A connector box hangs behind the foot of a robot that gets hosed down. This job is its upright wall.

Datum: the foot's flat rear face (x = 0, counted rearward), the robot's middle plane (y = 0, left positive), and the top of the box floor (z = 0).

The foot has M6 threads at y = ±208, z = 43 and 128, and an earth thread at y = −208, z = 68. A separate front sheet closes y = −190 to 190. On the rear go one M50 socket at y = −130, z = 93, and three M20 ones at (−220, 113), (−75, 53) and (25, 53). The M20 at −220 needs 15 mm of room all round. Leads need 180 mm of clear depth to bend.

The lid's inner face lies at z = 186 and carries 10 mm foam, which the wall's edge must squeeze to 7. Floor and front are steel sheet, joined watertight to the wall. Stay within 250 mm of the foot. We build 1,000 a year.

Every joint is a possible leak, so the wall is one strip of 2 mm DC01, laser cut and bent five times. That leaves seams only at the floor and the front sheet, and this steel welds easily. Powder coat follows the welding. Inside the box a patch 16 mm across is masked round the earth hole, because the earth lug must sit on bare steel.

The strip is 179 mm high, which is 186 less the 7 mm of squeezed foam. The 3 mm of squeeze also takes up weld distortion along the edge.

Both ends turn in as 37 mm flanges that lie flat on the foot and carry the M6 holes. Water can creep behind the flanges to these five holes, so each gets a ring of sealant between flange and foot; the foot's threads are blind. The rear stands 199 mm back, which gives about 196 mm inside. On the right the wall runs out to y = −310, because the socket at −220 wouldn't clear a side wall at −227. A slanted leg then leads back to the foot.

Socket holes are 0.5 mm over their threads. Bends have a 2 mm inner radius, equal to the sheet.

The part in CadQuery (millimetres):

```python
"""Box wall.

X points forward from the robot's upright axis: the foot's rear face is at x = -385, and the box lies behind it, towards -X.
The wall stands on z = 0, the top of the box floor. The heights in BOX_SCREWS, EARTH_SCREW and the sockets count from the foot's underside, 17 lower.
"""

import cadquery as cq

LEFT, RIGHT = 1, -1
SIDES = (LEFT, RIGHT)
CLEAR = {3: 3.4, 4: 4.5, 5: 5.5, 6: 6.6, 8: 9, 10: 11, 12: 13.5, 16: 17.5}
BASE_REAR, BASE_REAR_Y = -385, 227

BOX_SCREWS = [(BASE_REAR, s * 208, z) for s in SIDES for z in (60, 145)]
EARTH_SCREW = (BASE_REAR, -208, 85)
BOX_T, BOX_REAR, BOX_RIGHT, BOX_FLOOR, BOX_H = 2, -584, -310, 15, 186
BOX_FRONT = BASE_REAR - BOX_T / 2
LID_GASKET_FIT = 7
BOX_WALL_H = BOX_H - LID_GASKET_FIT
BOX_PATH = [(BOX_FRONT, BASE_REAR_Y), (BOX_REAR, BASE_REAR_Y), (BOX_REAR, BOX_RIGHT), (-438, BOX_RIGHT), (BOX_FRONT, -BASE_REAR_Y)]
BOX_OPENING = 2 * 190
POWER_SOCKET, SIGNAL_SOCKET = (BOX_REAR - BOX_T / 2, -130, 110), (BOX_REAR - BOX_T / 2, -220, 130)
AIR_SOCKET, TOOL_SOCKET = [(BOX_REAR - BOX_T / 2, y, 70) for y in (-75, 25)]  # air and IO-Link for the claw
POWER_D, SOCKET_D = 50, 20
BOX_HOLES = [*[(at, CLEAR[6]) for at in (*BOX_SCREWS, EARTH_SCREW)],
             (POWER_SOCKET, POWER_D + 0.5),
             *[(at, SOCKET_D + 0.5) for at in (SIGNAL_SOCKET, AIR_SOCKET, TOOL_SOCKET)]]


def block(offset, radius):
    """The box outline, offset from the wall's centreline, with rounded corners."""
    return (
        cq.Workplane("XY")
        .polyline(BOX_PATH)
        .close()
        .offset2D(offset, "intersection")
        .extrude(BOX_WALL_H)
        .edges("|Z")
        .fillet(radius)
    )


piece = block(BOX_T / 2, 2 * BOX_T).cut(block(-BOX_T / 2, BOX_T))

# the front is open between the two short flanges
piece = piece.cut(
    cq.Workplane("XY", origin=(BOX_FRONT, 0, 0))
    .rect(2 * BOX_T, BOX_OPENING)
    .extrude(BOX_WALL_H)
)

for (x, y, z), d in BOX_HOLES:
    piece = piece.cut(
        cq.Workplane("YZ", origin=(x, y, z - BOX_FLOOR - BOX_T))
        .circle(d / 2)
        .extrude(2 * BOX_T, both=True)
    )

result = piece
```
